Copper at 230 V from an inverter lies in the slots of a steel stator core, and this part insulates it from the steel. There are twelve slots in a motor, so 24,000 a year.

The core is 86.4 mm long. From the motor's axis, a slot runs from 17.6 to 25.2 mm. It is 5.1 mm wide at the inner end and 9.2 mm at the outer, with 1 mm corner radii there. Wire enters from the inner end. After winding, a U-shaped wedge closes that end, its legs reaching out to 20.8 mm inside this part. Between copper and core we want about 3 mm of surface path everywhere, at the ends and past the wedge too. The winding is tripped at 130 °C and dipped in varnish. Leave as much of the slot as you can to copper.

Copper needs the room, so the liner is thin: PET film of 0.25 mm, which bears the 130 °C trip. A strip is die cut and folded hot into a U that fits the slot's back and both flanks, with the same 1 mm corners.

It is 92.4 mm long, so 3 mm stands out at each end of the 86.4 mm core as surface path. The legs run inward to 17.7 mm from the axis, 0.1 mm short of the slot's end. They lap the wedge's legs by 20.8 − 17.7 = 3.1 mm, which gives the same path there. The inner end stays open for winding. Varnish fixes the liner afterwards, so it needs no hooks or cuffs folded back.

The part in build123d (millimetres):

```python
"""Slot liner."""

from math import cos, radians, tan
from build123d import *

SHEET_PITCH = 0.36
SHEETS = 240
STACK_L = SHEET_PITCH * SHEETS
SLOTS = 12
TOOTH_W = 4.2
SLOT_IN = 17.6
SLOT_OUT = 25.2
SLOT_R = 1
LINER_T, LINER_IN, LINER_CUFF = 0.25, SLOT_IN + 0.1, 3  # cuffs, wedge legs and end turns keep 3 mm between copper and earthed metal


def slot_half_width(x, inset=0):
    """A slot widens outward, so that the teeth beside it are parallel."""
    half_pitch = radians(180 / SLOTS)
    return x * tan(half_pitch) - (TOOTH_W / 2 + inset) / cos(half_pitch)


def slot_room(inner, inset):
    """A slot's room from the radius inner outward, less a lining of inset."""
    outer = SLOT_OUT - inset
    with BuildSketch() as room:
        Polygon((inner, -slot_half_width(inner, inset)), (outer, -slot_half_width(outer, inset)),
                (outer, slot_half_width(outer, inset)), (inner, slot_half_width(inner, inset)), align=None)
        fillet(room.vertices().group_by(Axis.X)[-1], SLOT_R - inset)
    return room.sketch


with BuildPart() as liner:
    with BuildSketch():
        add(slot_room(LINER_IN, 0))  # its legs lap the wedge
        add(slot_room(SLOT_IN, LINER_T), mode=Mode.SUBTRACT)
    extrude(amount=STACK_L + 2 * LINER_CUFF)

result = liner.part
```
